Design the bar that holds and cools a linear motor's coil blade. Measure back from the magnet track's open edge, up from the blade's mid-plane, and x from its middle.

The blade is 264 mm long and 8.4 mm thick, and its root lies 9.6 mm back. Copper skins on both faces carry its heat, 86 W, and must be earthed through the bar. A circuit board closes the root. Its solder joints stand 1.1 mm proud; the motor's leads join it at x 120 and a sensor's lead at x 85. They come from an M12 panel socket at the +x end.

The moving slide's flat face lies 22 mm back, with 5.5 mm holes at x ±60 and ±110, 9 mm up. Peak thrust is 480 N. Stay within 18 mm below and 20 mm above.

Cooling water, 1.5 l/min at 20 °C and 2 bar, arrives and leaves through M5 fittings. We build 36 a year.

Heat has to pass from the skins to the water, so the bar is 6061 aluminium, milled to 294 x 20 x 32 mm. The blade is bonded into a slot 8.5 mm wide, which leaves 0.05 mm of glue per side. The slot is 271 mm long, so its 3.5 mm end radii lie beyond the blade's square corners. The bar stays bare, and silver epoxy in the slot earths the skins.

Below the slot a channel, 3.4 mm deeper, keeps the metal 2.3 mm from the solder joints. A pocket in the back opens into it from x 68 to 127, so the leads can be soldered and an M3 earth screw reached. The slide's face then closes it. A 10 mm land is left in it for the mounting thread at x 110.

Water runs through one straight 4.2 mm bore, gun drilled end to end, with an M5 port at each end. It warms by 86 / (0.025 x 4,190) = 0.8 K.

The model, in build123d:

```python
"""Coil bar. The blade is bonded into its slot, and water runs along it. The lead is soldered and earthed in a pocket that its carrier closes."""

from build123d import *

UP = (0, 0, 1)
FRONT = (1, 0, 0)
BACK = (-1, 0, 0)
RIGHT = (0, 1, 0)
LEFT = (0, -1, 0)
MIDDLE = [(0, 0)]


def both(*sizes, about=0):
    return sorted(about + side * size for size in sizes for side in (-1, 1))


def grid(us, vs):
    return [(u, v) for u in us for v in vs]


def span(size):
    """A span is (from, to), or one size about zero."""
    return sorted(size) if isinstance(size, (tuple, list)) else (-size / 2, size / 2)


def rounded(u, v, radius):
    (u0, u1), (v0, v1) = span(u), span(v)
    return [(u0, v0, radius), (u1, v0, radius), (u1, v1, radius), (u0, v1, radius)]


PITCH = {3: 0.5, 4: 0.7, 5: 0.8, 6: 1, 8: 1.25, 10: 1.5, 12: 1.75, 16: 2, 20: 2.5}
GLUE_LINE = 0.05
TRACK_H = 36
BLADE_L, BLADE_Y, BLADE_T, SKIN_T = 264, (-8, 59), 8.4, 0.5  # a copper skin on each face leads the coils' heat to the cooled bar
BOARD_LAMINATE = 1.6
COIL_BAR_L, COIL_BAR_Y, COIL_BAR_H = 294, (-22, -2), 32
BLADE_SLOT = rounded(BLADE_L + 7, BLADE_T + 2 * GLUE_LINE, 3.5), BLADE_Y[0] - BOARD_LAMINATE  # outline and floor
LEAD_CHANNEL = rounded(BLADE_L, BLADE_T - 2 * SKIN_T, 3.1), -13  # it keeps the bar 2.3 from the board's solder joints
COIL_SCREW_X, COIL_SCREW_Z, WATER_AT, WATER_BORE = both(60, 110), 27, [(-13, -10)], 4.2
COIL_SOCKET_AT = [(-12, 5.5)]
LEAD_BORE = (8, 26)
LEAD_POCKET = [(68, -5, 3), (127, -5, 3), (127, 11, 3), (115, 11, 3), (115, 4, 3), (105, 4, 3), (105, 14, 3), (68, 14, 3)], -12
COIL_EARTH_AT = [(74, 9)]


def face(out, level, pattern=MIDDLE):
    """Places on the face that looks along out and lies at that coordinate; the pattern gives the other two coordinates."""
    k = [abs(v) for v in out].index(1)
    return [Plane((*p[:k], level, *p[k:]), x_dir=FRONT if k else RIGHT, z_dir=out).location for p in pattern]


def within(frames, places):
    return [frame * place for frame in frames for place in places]


def block(x, y, z, mode=Mode.ADD):
    spans = [span(x), span(y), span(z)]
    with Locations(tuple(low for low, _ in spans)):
        Box(*(high - low for low, high in spans), align=Align.MIN, mode=mode)


def drill(places, diameter, depth):
    with Locations(*places):
        Cylinder(diameter / 2, depth, align=(Align.CENTER, Align.CENTER, Align.MAX), mode=Mode.SUBTRACT)


def drill_point(places, diameter):
    """The cone that a 118 degree drill leaves."""
    with Locations(*places):
        Cone(0, diameter / 2, 0.3 * diameter, align=(Align.CENTER, Align.CENTER, Align.MAX), mode=Mode.SUBTRACT)


def tap(places, m, depth):
    """Blind tapped holes, drilled three pitches deeper than the thread."""
    drill(places, round(m - PITCH[m], 1), depth + 3 * PITCH[m])
    drill(places, m, depth)


def outline(points, plane):
    """A sketch through points (u, v) or (u, v, corner radius)."""
    with BuildSketch(plane) as sketch:
        Polygon(*[p[:2] for p in points], align=None)
        for u, v, radius in [p for p in points if len(p) == 3]:
            fillet(sketch.vertices().sort_by_distance((u, v, 0))[0], radius)
    return sketch.sketch


def prism(points, axis, length, mode=Mode.ADD):
    """An outline in the other two coordinates, extruded over a span along the axis."""
    plane, way = {"x": (Plane.YZ, FRONT), "y": (Plane.XZ, RIGHT), "z": (Plane.XY, UP)}[axis]
    low, high = span(length)
    extrude(outline(points, Plane(Vector(way) * low, plane.x_dir, plane.z_dir)), high - low, dir=way, mode=mode)


ACROSS = [Rot(0, 0, 90)]

socket = face(FRONT, COIL_BAR_L / 2, COIL_SOCKET_AT)
with BuildPart() as part:
    block(COIL_BAR_L, COIL_BAR_Y, COIL_BAR_H)
    for points, floor in (BLADE_SLOT, LEAD_CHANNEL):
        prism(points, "y", (floor, COIL_BAR_Y[1]), Mode.SUBTRACT)
    prism(LEAD_POCKET[0], "y", (COIL_BAR_Y[0], LEAD_POCKET[1]), Mode.SUBTRACT)
    tap(face(LEFT, LEAD_POCKET[1], COIL_EARTH_AT), 3, 6.5)
    drill(face(FRONT, COIL_BAR_L / 2, WATER_AT), WATER_BORE, COIL_BAR_L)
    for out in (FRONT, BACK):
        drill(face(out, out[0] * COIL_BAR_L / 2, WATER_AT), 5, 6)
    drill(socket, 12, 10.5)
    drill(socket, 10.5, 14)
    drill(socket, *LEAD_BORE)
    drill_point(within(socket, within(face(UP, -LEAD_BORE[1]), ACROSS)), LEAD_BORE[0])
    tap(face(LEFT, COIL_BAR_Y[0], grid(COIL_SCREW_X, [COIL_SCREW_Z - TRACK_H / 2])), 5, 11)

result = part.part
```
